A small board with a lithium cell keeps a robot's position counts while the power is off, and a dealer changes the cell every so often. This part closes the opening in the side of the cast base and carries the board on its inner face, so both come out together.

The opening is 86 mm long and 60 mm high, in a machined seat of 100 × 84 mm, with four M4 threads at 72 × 70 mm round the same centre. The board measures 76 × 50 mm, has holes at 68 × 42 mm and stands on four pressed-in spacers with 4.2 mm shanks. No load acts on it beyond handling. The closed joint must keep out a 1 mm wire; 300 a year.

Nothing here needs a fold, so the hatch is a flat plate, laser-cut from 2 mm DC01 and powder coated. At 96 × 80 mm it overlaps the opening by 5 mm at the ends and 10 mm above and below, and lies flat on the machined seat, which closes the joint to a 1 mm wire.

The four screw holes are 4.5 mm for M4. They sit in the wider overlap above and below, because the ends have no room for them. The four 4.2 mm holes for the spacers follow the board's own pattern and lie inside the opening. The board then clears the opening's edge by 5 mm all round, and it comes out with the hatch after four screws. The spacer holes are masked on both faces while the hatch is coated: a coat of 0.06 to 0.1 mm would close them to 4.0 to 4.1 mm, and the spacers must bite into bare steel. The corners are rounded to 5 mm for handling.

CAD program (build123d, mm):

```python
"""Battery hatch."""

from typing import NamedTuple
from build123d import *

WAYS = {"+X": (1, 0, 0), "-X": (-1, 0, 0), "+Y": (0, 1, 0), "-Y": (0, -1, 0), "+Z": (0, 0, 1), "-Z": (0, 0, -1)}


def facing(at, way):
    return Plane(origin=at, x_dir=(0, 1, 0) if "X" in way else (1, 0, 0), z_dir=WAYS[way])


def spots(at, way, points):
    return [tuple(facing(at, way).from_local_coords(p)) for p in points]


def grid(at, way, wide, high=0):
    """Mouths and way of two holes, or of four at a rectangle's corners."""
    return spots(at, way, sorted({(i * wide / 2, j * high / 2) for i in (-1, 1) for j in (-1, 1)})), way


HATCH_SIZE = (96, 80)
HATCH_HOLES = (72, 70)
BOARD_HOLES = (42, 68)


class Strip(NamedTuple):
    """A sheet piece: its middle line (x, z; half the thickness is added to z, so a flat piece lies on z = 0), width, thickness, corner radii at its two ends, and openings (leg, along, across, size).
    A size is a diameter, a thread such as "M4", or (along, across, corner). The inner bend radius is the thickness."""
    path: list
    wide: float
    thick: float
    corners: tuple
    openings: list


def plate(size, thick, corner, openings):
    return Strip([(-size[0] / 2, 0), (size[0] / 2, 0)], size[1], thick, (corner, corner), [(0, x + size[0] / 2, y, d) for x, y, d in openings])


def four(size, d, at=(0, 0)):
    return [(x, y, d) for x, y, _ in grid((*at, 0), "+Z", *size)[0]]


BATTERY_HATCH = plate(HATCH_SIZE, 2, 5, four(HATCH_HOLES, 4.5) + four(BOARD_HOLES[::-1], 4.2))


def leg_plane(strip, leg):
    """The middle of the sheet at the start of a leg: x along it, y across."""
    (x0, z0), (x1, z1) = strip.path[leg:leg + 2]
    return Plane(origin=(x0, 0, z0 + strip.thick / 2), x_dir=(x1 - x0, 0, z1 - z0), z_dir=(z0 - z1, 0, x1 - x0))


strip = BATTERY_HATCH

path, last = [(x, z + strip.thick / 2) for x, z in strip.path], len(strip.path) - 2
last_long = (Vector(path[-1]) - Vector(path[-2])).length
with BuildPart() as piece:
    with BuildSketch(Plane.XZ):
        with BuildLine():
            FilletPolyline(*path, radius=1.5 * strip.thick) if last else Line(*path)
        trace(line_width=strip.thick)
    extrude(amount=strip.wide / 2, both=True)
    for leg, along, radius in ((0, 0, strip.corners[0]), (last, last_long, strip.corners[1])):
        corners = [leg_plane(strip, leg).from_local_coords((along, s * strip.wide / 2)) for s in (-1, 1)]
        fillet([e for e in piece.edges() if any((e.center() - c).length < 0.01 for c in corners)], radius)
    for leg, along, across, size in strip.openings:
        with BuildSketch(leg_plane(strip, leg)), Locations((along, across)):
            RectangleRounded(*size) if isinstance(size, tuple) else Circle(float(str(size).lstrip("M")) / 2)
        extrude(amount=strip.thick, both=True, mode=Mode.SUBTRACT)

result = piece.part
```
